- Holds a Ø4 steel ball on its seat against 816 bar, a push of 770 N, and lets it lift when the user turns a knob. This opens a hydraulic crimper.
- Distances are from the ball's contact point with the valve shut.
- The ball's chamber is Ø5 up to 3.15.
- A screwed cap surrounds the stem: bore Ø9 from 6.15 to 15.15, then an M8 x 1 thread up to 24.65. The stem goes into the cap from the ball's side.
- The knob has a Ø6 bore from 27 to 37 and a Ø2 cross hole at 31.
- Oil around the ball is nearly without pressure but must not leak out.
- The ball needs at least 0.7 mm of lift. The stem must never come out while being turned.
- 5,000 a year, used outdoors.

Because the stem enters the cap from inside, a collar can keep it captive. The collar is Ø8.9 in the Ø9 bore and ends at 14.3 mm. Unscrewing brings it against the cap's shoulder after 0.85 mm, which is 0.85 of a turn on the M8 x 1 thread.

The collar also carries the seal: a groove, Ø6 x 2.5 mm, for a 1.8 mm O-ring squeezed by 17%.

In front, a Ø4 nose reaches 7.3 mm through the Ø5 chamber to the ball. It carries 770 N at only 61 MPa, but the ball would dent a soft end. So the stem is turned from 42CrMo4 and its first 3 mm are induction hardened to 52 HRC. A 0.8 mm fillet joins nose and collar.

Behind the thread, the end drops to Ø5.95. It passes through the cap's thread, enters the knob by 9 mm and has a Ø2 cross hole for a pin.

The part in FreeCAD (millimetres):

```python
"""Release stem."""

import FreeCAD as App
import Part
from FreeCAD import Vector
from math import sqrt

FINE = 1
LEAD, ROOT_R = 0.5, 0.8  # edge break; inside corners of hardened pieces
NECK_W, NECK_DEEP = 2, 0.75  # behind the small threads
CAP_BORE = 9
STEM_NOSE, STEM_NOSE_L, COLLAR_D, COLLAR_L = 4, 7.3, 8.9, 7
STEM_GROOVE, STEM_GROOVE_AT, STEM_GROOVE_W = 6, 9.5, 2.5
STEM_THREAD, STEM_THREAD_TO, STEM_END, STEM_L, STEM_PIN_AT = 8, 26, 5.95, 36, 31  # M8 x 1
KNOB_PIN = 2


def outline(corners):
    """Joins the corners (diameter, z) by straight edges in the XZ plane."""
    return Part.makePolygon([Vector(d / 2, 0, z) for d, z in corners]).Edges


def ring(outer, inner, start, end):
    base = Vector(0, 0, start)
    return Part.makeCylinder(outer / 2, end - start, base).cut(
        Part.makeCylinder(inner / 2, end - start, base))


def neck(d, start):
    """The relief groove at which a small thread ends."""
    return ring(d + 1, d - 2 * NECK_DEEP, start, start + NECK_W)


COLLAR_TO = STEM_NOSE_L + COLLAR_L
STEM_FRONT = [(STEM_NOSE, 0), (STEM_NOSE, STEM_NOSE_L - ROOT_R)]
STEM_REAR = [(STEM_NOSE + 2 * ROOT_R, STEM_NOSE_L), (COLLAR_D, STEM_NOSE_L),
             (COLLAR_D, COLLAR_TO), (STEM_THREAD, COLLAR_TO), (STEM_THREAD, STEM_THREAD_TO - FINE),
             (STEM_END, STEM_THREAD_TO), (STEM_END, STEM_L - LEAD), (STEM_END - 2 * LEAD, STEM_L)]

# fillet between the nose and the collar
root_x, root_z = STEM_NOSE / 2 + ROOT_R, STEM_NOSE_L - ROOT_R
root = Part.Arc(Vector(STEM_NOSE / 2, 0, root_z),
                Vector(root_x - ROOT_R / sqrt(2), 0, root_z + ROOT_R / sqrt(2)),
                Vector(root_x, 0, STEM_NOSE_L)).toShape()

section = Part.Wire(outline([(0, 0), *STEM_FRONT]) + [root]
                    + outline([*STEM_REAR, (0, STEM_L), (0, 0)]))
stem = Part.Face(section).revolve(Vector(0, 0, 0), Vector(0, 0, 1), 360)
stem = stem.cut(neck(STEM_THREAD, COLLAR_TO))
stem = stem.cut(ring(CAP_BORE, STEM_GROOVE, STEM_GROOVE_AT, STEM_GROOVE_AT + STEM_GROOVE_W))
stem = stem.cut(Part.makeCylinder(KNOB_PIN / 2, 2 * STEM_END,
                                  Vector(-STEM_END, 0, STEM_PIN_AT), Vector(1, 0, 0)))

result = stem.removeSplitter()
Part.show(result)
```
